- Job: let a status lamp show through the roof of a small black quadcopter, while hiding the circuit board when the lamp is off.
- Datum: the centre of a flat seat in the roof, facing down, at z = 0 (mm).
- Roof: a ⌀4.92 hole runs from the seat up to the outer surface at z 1.27. Below the seat is a shallow ⌀6.7 recess.
- The lamp sits on a board whose surface is at z −4.8.
- The window goes in from inside, before the body is closed.
- A fingertip that misses the nearby power button may press on it with 15 N.
- Indoor and fair-weather use; 200,000 a year.

The window must pass light, hide what is behind it and stand a fingertip. Smoked polycarbonate does this in one moulding without paint.

A 4.8 mm plug fills the hole and ends at z 1.25, nearly flush with the roof, with a 0.3 mm chamfer round its edge. A 6.4 mm flange, 1 mm thick, lies against the seat and gives a face for glue, out of sight.

A solid plug and flange would be 2.25 mm thick, which would sink in moulding and dim the lamp. A 2.8 mm recess from below leaves 1 mm at the top and 1 mm round the side.

Because the part goes in from inside, a finger pushes it off its seat. The glued ring is about 13 mm², so 15 N gives 15 / 13 = 1.2 MPa. The glue joint is the part to test.

The model, in build123d:

```python
"""Lamp window."""

import math
from functools import cache
from build123d import *

DRAFT = 0.6
ROOF = 1
WINDOW_D = 4.8
WINDOW_TOP = 25.35
WINDOW_SEAT, WINDOW_FLANGE = 24.1, 6.4
BOTTOM = (Align.CENTER, Align.CENTER, Align.MIN)


def lean(height, angle=DRAFT):
    return abs(height) * math.tan(math.radians(angle))


def peg(d, wide, narrow, at=(0, 0), angle=DRAFT, mode=Mode.ADD):
    """A round post or core pin that has the diameter d at the level wide."""
    radii = (d / 2, d / 2 - lean(narrow - wide, angle))
    with Locations((*at, min(wide, narrow))):
        Cone(*(radii if wide < narrow else radii[::-1]), abs(narrow - wide), align=BOTTOM, mode=mode)


def edges_at(part, z):
    return [e for e in part.edges() if abs(e.bounding_box().min.Z - z) < 0.001 and abs(e.bounding_box().max.Z - z) < 0.001]


@cache
def make_lamp_window():
    with BuildPart() as window:
        peg(WINDOW_D, 0, WINDOW_TOP - WINDOW_SEAT)
        chamfer(edges_at(window.part, WINDOW_TOP - WINDOW_SEAT), 0.3)
        peg(WINDOW_FLANGE, -ROOF, 0)
        peg(WINDOW_D - 2 * ROOF, -ROOF, WINDOW_TOP - WINDOW_SEAT - ROOF, mode=Mode.SUBTRACT)
    return window.part


result = make_lamp_window()
```
